This is the floor of a small classroom robot, to which everything else is fixed. Measure x to the robot's left from its centre line and y rearward from the face panel's front.

The panel stands on it, with two tabs 18 x 3 mm going through at x = ±14, y = 0 to 3. Two keels below have tabs 20 x 3 mm at x = ±16.1, y = 78 and 115. Wheel drives are glued underneath at x = ±(17.6 to 33.5), y = 12.8 to 35.6. On top lie a circuit board (x -40 to 14, y 86 to 144; M3 screws at 10, 140 and -4.5, 90), a battery (x 16.5 to 39.5, y 47.5 to 142.5) and a radio (x -32 to -16, y 37 to 73). Leads with plugs 10.1 x 2.5 mm rise between radio and battery. A 6 mm screwdriver passes at (-6, 17), leaning 13.5° to reach a trimmer at (-3, 13.5), 19 mm below. Tyres start at x = ±43. Lifting by the panel bends it with 0.45 N m. Dry rooms; 50 a year.

Everything mates in one plane, so a flat plate does the job: 3 mm MDF, laser-cut. Board and battery together span 79.5 mm; 80 mm carries them and leaves 3 mm to each tyre. The rear edge at y = 145 just takes in the board.

The full width starts at y = 10. From there a nose 63 mm wide runs forward to y = -10; it holds the panel's slots and leaves nearly 10 mm of wood ahead of them. The plate is weakest through the slots, where 63 - 2 x 18.3 = 26.4 mm of wood is left. There the lift gives at most 450/(26.4 x 3²/6) = 11.4 MPa, about half of the 23 MPa that thin MDF bears in bending.

Slots are 0.3 mm larger than their tabs both ways. An 18 x 10 mm opening with rounded corners, centred at (3, 60), passes the plugs one at a time. The leaning screwdriver takes 6/cos 13.5° + 3 x tan 13.5° = 6.9 mm and gets a 7 mm hole; the board's screws get 3.4 mm holes. The outline of each drive's seat is scored 0.3 mm deep in the underside, so no jig is needed for gluing. The plate is cut with that side up.

The part in CadQuery (millimetres):

```python
"""Deck. Lies with its scored underside up, so the solid's x runs to the robot's right."""

import cadquery as cq

RIGHT, LEFT = -1, 1
SIDES = (RIGHT, LEFT)
T = 3  # MDF
PLAY = 0.3  # of a tab in its slot
SCORE_W, SCORE_DEPTH = 0.3, 0.3
M3_HOLE = 3.4
SERVO_L = 22.8
SERVO_DOWN = 15.9
SERVO_AXIS = 6.1  # from the nearer end of the case
SERVO_MID = SERVO_AXIS - SERVO_L / 2
AXLE_Y = 29.5
WHEEL_SERVO_X = 33.5
TAB_X = 14
TAB_W = 18
DECK_W, DECK_FRONT, DECK_REAR = 80, 10, 145
LEDGE_W, LEDGE_FRONT = 63, -10
WINDOW_X, WINDOW_Y, WINDOW_W, WINDOW_L = 3, 60, 18, 10  # for the leads from below
DRIVER_X, DRIVER_Y, DRIVER_D = -6, 17, 7  # a screwdriver reaches the line sensor's trimmer through this hole
CASTOR_Y = 115
CHEEK_X = WHEEL_SERVO_X - SERVO_DOWN - T / 2  # middle of a keel; each wheel servo seats against one
CHEEK_TAB_L, CHEEK_TAB_YS = 20, (78, CASTOR_Y)
BOARD_X = -13
BOARD_Y = 115
SCREWED_HOLES = [(23, 25), (8.5, -25)]


def deck_scores():
    """The scored bands around the wheel servos' seats."""
    seats = cq.Workplane("XY", origin=(0, 0, T)).pushPoints(
        [(side * (WHEEL_SERVO_X - SERVO_DOWN / 2), AXLE_Y + SERVO_MID) for side in SIDES]
    )
    inner = seats.rect(SERVO_DOWN - SCORE_W, SERVO_L - SCORE_W).extrude(-SCORE_DEPTH)
    outer = (
        seats.rect(SERVO_DOWN + SCORE_W, SERVO_L + SCORE_W)
        .extrude(-SCORE_DEPTH)
        .edges("|Z")
        .fillet(SCORE_W / 2)
    )
    return outer.cut(inner)


underside = cq.Plane(origin=(0, 0, T), xDir=(-1, 0, 0), normal=(0, 0, -1))

window = (
    cq.Workplane(underside)
    .moveTo(WINDOW_X, WINDOW_Y)
    .rect(WINDOW_W, WINDOW_L)
    .extrude(T)
    .edges("|Z")
    .fillet(T)
)

deck = (
    cq.Workplane(underside)
    .moveTo(0, (DECK_FRONT + DECK_REAR) / 2)
    .rect(DECK_W, DECK_REAR - DECK_FRONT)
    .extrude(T)
    .moveTo(0, (DECK_FRONT + LEDGE_FRONT) / 2)
    .rect(LEDGE_W, DECK_FRONT - LEDGE_FRONT)
    .extrude(T)
    .pushPoints([(side * TAB_X, T / 2) for side in SIDES])
    .rect(TAB_W + PLAY, T + PLAY)
    .cutThruAll()
    .pushPoints([(side * CHEEK_X, y) for side in SIDES for y in CHEEK_TAB_YS])
    .rect(T + PLAY, CHEEK_TAB_L + PLAY)
    .cutThruAll()
    .cut(window)
    .pushPoints([(DRIVER_X, DRIVER_Y)])
    .circle(DRIVER_D / 2)
    .cutThruAll()
    .pushPoints([(BOARD_X + x, BOARD_Y + y) for x, y in SCREWED_HOLES])
    .circle(M3_HOLE / 2)
    .cutThruAll()
    .cut(deck_scores())
)

result = deck
```
